A paint robot's round brush needs a stem that holds it well ahead of the wrist.

Datum: the robot's flange face.
- Foot: a reamed 22 mm hole in an aluminium plate, from 0 to 15 mm, where the stem is welded in.
- A bought tube clamp of 22 mm bore grips it at 115 mm.
- Brush: size 24, 220 mm long, wooden handle up to 15.8 mm thick. The thickest part lies 60 to 160 mm behind the tip. The tip stands at 410 mm.
- Brushes are changed several times a shift, with one small key.
- Side drag at the tip 10 N; the stem may add 0.5 mm of movement at most.
- Wet paint, washing with solvent.
- 300 a year.

A plain tube does the whole job: its outside fits the hole and the clamp, and its bore takes the handle. So it is 22 × 3 mm tube in 6061-T6, which welds to the plate and stands solvent, sawn to length. The 16 mm bore is 0.2 mm wider than the thickest part of the handle.

It begins 3 mm above the flange, which leaves room for the weld and keeps the end off the robot, and it stops at 330 mm. The brush then sits 140 mm deep and its bristles stay clear.

One M3 thread through the wall, 20 mm from the end, takes a set screw. It presses on the thick part of the handle, 100 mm behind the tip.

Even without help from the clamp, 10 N at the tip bends the tube by about 0.4 mm (I = 8,280 mm⁴, free from 15 mm up).

The model, in CadQuery:

```python
"""Brush holder."""

import cadquery as cq

POST_D = 22
POST_BORE = 16
POST_SEAT = 3
HOLDER_END = 330
BRUSH_SCREW = 3

post = (
    cq.Workplane("XY", origin=(0, 0, POST_SEAT))
    .circle(POST_D / 2)
    .circle(POST_BORE / 2)
    .extrude(HOLDER_END - POST_SEAT)
)

# the screw hole goes through the +X wall only
screw_hole = (
    cq.Workplane("YZ", origin=(0, 0, HOLDER_END - 20))
    .circle(BRUSH_SCREW / 2)
    .extrude(POST_D / 2 + 1)
)

result = post.cut(screw_hole)
```
